A poolside power supply turns 115 V mains into 30 V for a pool cleaner. This part encloses its electronics between a front frame and a back.

u from the centre line, v up from the ground, d behind the front rim, in mm.

- Front frame: plate against d 8.5, arched, 237 wide and 116 high. Its bosses, 6 across and 7.5 long, at (−95, 68), (95, 68), (58, 91), take 2.9 screws from inside. It is glued to the case, and a film on it covers the keys and lamps. Its skirt laps the case's top and sides to d 20.5.
- Back: at d 95.5, with a 1.5 sponge gasket. Its skirt laps the case's top and sides from d 83.5, and its tongue reaches d 91.5 inside the case. Its columns reach d 53.5 at (±104, 48), (±40, 100.2), and 3.5 thread-forming screws point forward from them.
- Board: 160 × 69 overall (u −96 to 64, v 33 to 102), cut away round the fuse holder, the upper columns and the frame's screws; front face at d 19, with 2.9 screws at (−80, 40), (−54, 85), (22, 96), (36, 59), (−21, 40).
- Through the front: keys at (0, 89), (−42, 72); lamps at (−67, 84), (−66, 59), (−91, 37); M12 fuse holder at (0, 37), under a rubber cap.
- IP54, flame-retardant, sun, puddles.
- 15,000 a year.

Mains inside calls for a V0 grade, and a box that gets knocked about outdoors needs toughness, so PC-ABS V0 it is, injection-moulded. Plain PC-ABS goes brittle in the sun, so the order must name a UV-stabilised V0 grade.

The case is one shell, closed in front but for small holes, and open at the back. That leaves a single long joint to seal with a gasket. The glued frame with its film, and the fuse holder's cap, cover the holes in front. The frame's glue must run in a closed bead round the holes it covers, for the lamps' holes and the columns' cores are open right through to the inside. The case's rear edge stops at d 94.5, which squeezes the 1.5 mm gasket to 1 mm. The top is arched and sheds rain, and the underside is 23 mm above the ground, clear of puddles.

Walls are 2.5 mm. Over the 86 mm depth they draw in by 0.9 mm, so that the shell leaves its core.

Four columns grow back from the front wall to meet those of the back at d 53.5. They are cored from the front, which avoids thick sections, and keep 14 mm of pilot hole for the screws. Three sockets take the front frame's bosses, and five short posts hold the board. Holes of 5 mm for the keys, 4 mm for the lamps and 12.2 mm for the fuse holder pass through the front.

The part in FreeCAD (millimetres):

```python
"""Supply case: x is the brief's u, y its v, and z is -d, so the front looks toward +z."""

import math
import FreeCAD as App
import Part
from FreeCAD import Vector

WALL = 2.5
CASE = [(0, 23, 500), (110.6, 25, 8), (119.1, 47.1, 39), (102.9, 80.2, 45), (51.2, 113.3, 137), (-51.2, 113.3, 137), (-102.9, 80.2, 45), (-119.1, 47.1, 39), (-110.6, 25, 8)]
CASE_W = (-8.5, -95.5)
KEYS, LAMPS = [(0, 89), (-42, 72)], [(-67, 84), (-66, 59), (-91, 37)]
FUSE_AT = (0, 37)
BOARD_W = -20.6
BEZEL_SCREWS, CASE_SCREWS = [(-95, 68), (95, 68), (58, 91)], [(-104, 48), (104, 48), (-40, 100.2), (40, 100.2)]
BOARD_SCREWS = [(-80, 40), (-54, 85), (22, 96), (36, 59), (-21, 40)]
PILOT = {2.9: 2.3, 3.5: 2.75, 3.9: 3.05}


def sketch(corners, w, grow=0.0):
    """A wire at z = w through convex, counterclockwise corners (u, v, radius), grown outward by grow."""
    points = [Vector(u, v, w) for u, v, _ in corners]
    stops = []
    for k, corner in enumerate(corners):
        into = (points[k] - points[k - 1]).normalize()
        out = (points[(k + 1) % len(points)] - points[k]).normalize()
        turn = into.cross(out).z / (1 + into.dot(out))
        normal = Vector((into + out).y, -(into + out).x, 0)
        tip = points[k] + normal * (grow / (1 + into.dot(out)))
        radius = corner[2] + grow
        middle = tip + (out - into).normalize() * (radius * (math.hypot(1, turn) - 1))
        stops.append((tip - into * (radius * turn), middle, tip + out * (radius * turn)))
    edges = []
    for here, there in zip(stops, stops[1:] + stops[:1]):
        edges.append(Part.Arc(*here).toShape())
        edges.append(Part.LineSegment(here[2], there[0]).toShape())
    return Part.Wire(edges)


def pad(corners, w0, w1, grow0=0.0, grow1=0.0):
    """A solid through corners from w0 to w1; the two growths give it its draft."""
    return Part.makeLoft([sketch(corners, w0, grow0), sketch(corners, w1, grow1)], True, True)


def boss(places, w0, w1, d0, d1=None):
    """A round boss or hole at each place, from d0 across at w0 to d1 at w1."""
    if d1 is None:
        return [Part.makeCylinder(d0 / 2, w1 - w0, Vector(u, v, w0)) for u, v in places]
    return [Part.makeCone(d0 / 2, d1 / 2, w1 - w0, Vector(u, v, w0)) for u, v in places]


def pilots(places, mouth, floor, size):
    """Cored holes for thread-forming screws; they narrow from mouth to floor."""
    taper = abs(floor - mouth) / 100
    return boss(places, mouth, floor, PILOT[size] + taper, PILOT[size] - taper)


w0, w1 = CASE_W
case_room = pad(CASE, w1, w0 - WALL, -WALL, -WALL - 0.9)
case = pad(CASE, w1 + 1, w0, 0, -0.9).cut(case_room)

case = case.fuse(boss(BEZEL_SCREWS, w0 - 9.7, w0 - 1, 10.4, 10.8)).removeSplitter()
case = case.cut(boss(BEZEL_SCREWS, w0 - 7.6, w0, 6.5, 6.8))
case = case.cut(boss(BEZEL_SCREWS, w0 - 10, w0 - 7, 3.3))

case = case.fuse(boss(BOARD_SCREWS, BOARD_W + 1.6, w0 - 1, 6, 6.3)).removeSplitter()
case = case.cut(pilots(BOARD_SCREWS, BOARD_W, w0 - 1.8, 2.9))

case = case.fuse(boss(CASE_SCREWS, w0 - 45, w0 - 1, 7.4, 8.4)).removeSplitter()
case = case.cut(pilots(CASE_SCREWS, w0 - 45, w0 - 31, 3.5))
case = case.cut(boss(CASE_SCREWS, w0 - 31, w0, 3.4, 4.1))

case = case.cut(boss(KEYS, w0 - WALL, w0, 5))
case = case.cut(boss(LAMPS, w0 - WALL, w0, 4))
case = case.cut(boss([FUSE_AT], w0 - WALL, w0, 12.2))

result = case.removeSplitter()
Part.show(result)
```
